- Joins the casing tube of a turbomolecular pump to its base. Datum: the base's top face, z = 0.
- Casing tube: 348 mm outside, 335 mm bore, standing on the flange and permanently joined to it.
- Base: a centring step 334.9 mm across and 3 mm high. An O-ring lies in its groove, from 342 to 353 mm diameter.
- The base has twelve M10 threads on a 370 mm circle, the first at −15°. Its rim is 392 mm across.
- M10 screws have 16 mm heads on 18.4 mm spring washers.
- Worst load: a seizing rotor may put 31 kN·m through the joint. Vacuum presses the joint closed with about 10 kN.
- Sees corrosive process gas; the joint must be leak-tight.
- 300 a year.

The flange must seal, centre the casing and pass a violent torque. Stainless 304 resists the gas and welds to the tube.

It is a turned ring, 392 mm outside and 17 mm thick. A 3 mm deep rebate of 348.1 mm locates the tube for welding. The 335 mm bore matches the tube and fits over the base's step with 0.05 mm a side. The underside is flat across the O-ring, since the groove is in the base. The tube's side is turned first. Seal face, bore and holes are cut after welding, which removes the distortion.

Twelve 11 mm holes take the screws. At 31 kN·m each carries 31,000 / 0.185 / 12 = 14 kN, which presses on the hole at 14,000 / (10 × 17) = 82 MPa. The washers clear the tube by 1.8 mm.

The model, in build123d:

```python
"""Joint flange."""

from collections import namedtuple
from math import cos, dist, radians, sin
from build123d import *

Metric = namedtuple("Metric", "pitch core clear head key")
METRIC = {3: Metric(0.5, 2.5, 3.4, 5.5, 2.5), 4: Metric(0.7, 3.3, 4.5, 7, 3), 5: Metric(0.8, 4.2, 5.5, 8.5, 4),
          6: Metric(1, 5, 6.6, 10, 5), 8: Metric(1.25, 6.8, 9, 13, 6), 10: Metric(1.5, 8.5, 11, 16, 8),
          12: Metric(1.75, 10.2, 13, 18, 10)}
Screws = namedtuple("Screws", "m circle count start depth")
CASING_SCREWS = Screws(10, 370, 12, -15, 22)
SINK_D, SINK_H = 9.5, 5.5  # counterbore for an M5 head
EDGE, SLIP = 0.5, 0.05  # chamfer; a spigot's play a side
CASING_D = 348
JOINT_D = 392
JOINT_T = 17
CASING_BORE = 335
REBATE_H = 3
DOWN = (Align.CENTER, Align.CENTER, Align.MAX)
CUT = Mode.SUBTRACT


def polar(r, angle, *z):
    return (r * cos(radians(angle)), r * sin(radians(angle)), *z)


def spots(screws):
    return [polar(screws.circle / 2, screws.start + k * 360 / screws.count) for k in range(screws.count)]


def places(screws, z, turn=Rot()):
    return [Pos(x, y, z) * turn for x, y in spots(screws)]


def outline(*corners):
    """Half a turned section, from corners (r, z) or (r, z, chamfer)."""
    points = []
    for before, (r, z, *size), after in zip(corners[-1:] + corners, corners, corners[1:] + corners):
        shares = [(to, size[0] / dist(to[:2], (r, z))) for to in (before, after) if size]
        points += [(r + (to[0] - r) * s, z + (to[1] - z) * s) for to, s in shares] or [(r, z)]
    return points


def section(points):
    with BuildSketch(Plane.XZ) as half:
        Polygon(*points, align=None)
    return half.sketch


def clear_holes(screws, z=0, turn=Rot(), sunk=False):
    with Locations(*places(screws, z, turn)):
        Hole(METRIC[screws.m].clear / 2)
        if sunk:
            Cylinder(SINK_D / 2, SINK_H, align=DOWN, mode=CUT)


REBATE_R = CASING_D / 2 + SLIP
JOINT_FLANGE = outline((CASING_BORE / 2, 0, 1), (JOINT_D / 2, 0, 1), (JOINT_D / 2, JOINT_T, EDGE), (REBATE_R, JOINT_T),
                       (REBATE_R, JOINT_T - REBATE_H), (CASING_BORE / 2, JOINT_T - REBATE_H))

with BuildPart() as flange:
    revolve(section(JOINT_FLANGE))
    clear_holes(CASING_SCREWS)

result = flange.part
```
